- Keeps cables off the spinning parts inside a robot's hollow forearm drive, and shuts the belt case behind it against dust and splash.
- Datum: the case's rear face, on the drive's axis; distances run forward.
- Case opening: 109 mm bore, 11 deep, with a 30° lead-in 1.5 long. M4 threads on a 119 circle at 82°, 202° and 322° from the right, seen from behind.
- Spinning parts leave a 56 mm bore from 18 to 97; the slower output leaves 58 up to 104.
- Inside run a 32 mm tube and four 5 mm leads laid round it, gripped at both ends by rubber rings 4 mm thick.
- Outside the case, a motor plate comes within 67 mm of the axis, a plug block within 66 and a screw boss of the rear hood within 64.5.
- Load: cable drag only.
- Make 1,500 a year.

The tube has to be thin, since it lies between leads that need at least 42 mm and parts that spin at 56. I make it 54 mm outside and 49 inside. That leaves 1 mm to the spinning bore and a 2.5 mm wall, enough for a tube that carries only cable drag.

It reaches 108 mm forward, 4 mm past the output's face, so the leads never rub on a moving edge. The ends are chamfered 0.8 mm for the same reason.

At the rear it widens into a spigot that fills the 109 mm opening, with a groove for a 2.5 mm O-ring. A 5 mm flange takes the three M4 screws. At 128 mm across it stays 3 mm clear of the motor plate and 2 mm clear of the plug block, but only 0.5 mm clear of the hood's boss, so it can't grow.

Everything is round, so it is turned from hollow 6061-T6 bar and drilled.

The part in CadQuery (millimetres):

```python
"""Roll tube. Z runs forward from the case's rear face; seen from behind, x points left and y up."""

import cadquery as cq

WIDE_PLAY = 0.12  # off a large spigot in a milled bore
CORD_GROOVE = (2, 3.3)
SCREW_CLEAR = 4.5  # M4

CASE_REAR = 196
R_MOTOR_ANGLE = 158
R_SEAT_BORE = 109
R_SCREW_CIRCLE = 119
R_OUTPUT = 300  # the R reducer's output face
WRIST_BORE = 50
R_TUBE_REAR, R_TUBE_FRONT, R_TUBE_BORE, R_TUBE_PILOT = -5, R_OUTPUT - CASE_REAR + 4, WRIST_BORE - 1, 8
R_TUBE_EDGE = 0.8
R_TUBE_GROOVE = (R_SEAT_BORE - 2 * CORD_GROOVE[0], 2.5, 2.5 + CORD_GROOVE[1])

flange = (
    cq.Workplane("XY", origin=(0, 0, R_TUBE_REAR))
    .circle(128 / 2)
    .extrude(-R_TUBE_REAR)
    .edges("%CIRCLE")
    .chamfer(R_TUBE_EDGE)
)
pilot = (
    cq.Workplane("XY")
    .circle((R_SEAT_BORE - WIDE_PLAY) / 2)
    .extrude(R_TUBE_PILOT)
    .faces(">Z")
    .edges()
    .chamfer(R_TUBE_EDGE)
)
neck = (
    cq.Workplane("XY", origin=(0, 0, R_TUBE_PILOT))
    .circle(54 / 2)
    .extrude(R_TUBE_FRONT - R_TUBE_PILOT)
    .faces(">Z")
    .edges()
    .chamfer(R_TUBE_EDGE)
)
bore = (
    cq.Workplane("XY", origin=(0, 0, R_TUBE_REAR))
    .circle(R_TUBE_BORE / 2)
    .extrude(R_TUBE_FRONT - R_TUBE_REAR)
)
tube = (
    flange.union(pilot)
    .union(neck)
    .cut(bore)
    .edges(cq.selectors.RadiusNthSelector(0))
    .chamfer(R_TUBE_EDGE)
)

screws = (
    cq.Workplane("XY", origin=(0, 0, R_TUBE_REAR))
    .polarArray(R_SCREW_CIRCLE / 2, R_MOTOR_ANGLE - 60, 360, 3)
    .circle(SCREW_CLEAR / 2)
    .extrude(-R_TUBE_REAR + 0.5)
)

floor, start, end = R_TUBE_GROOVE
groove = (
    cq.Workplane("XY", origin=(0, 0, start))
    .circle(R_SEAT_BORE / 2)
    .circle(floor / 2)
    .extrude(end - start)
)

result = tube.cut(screws).cut(groove)
```
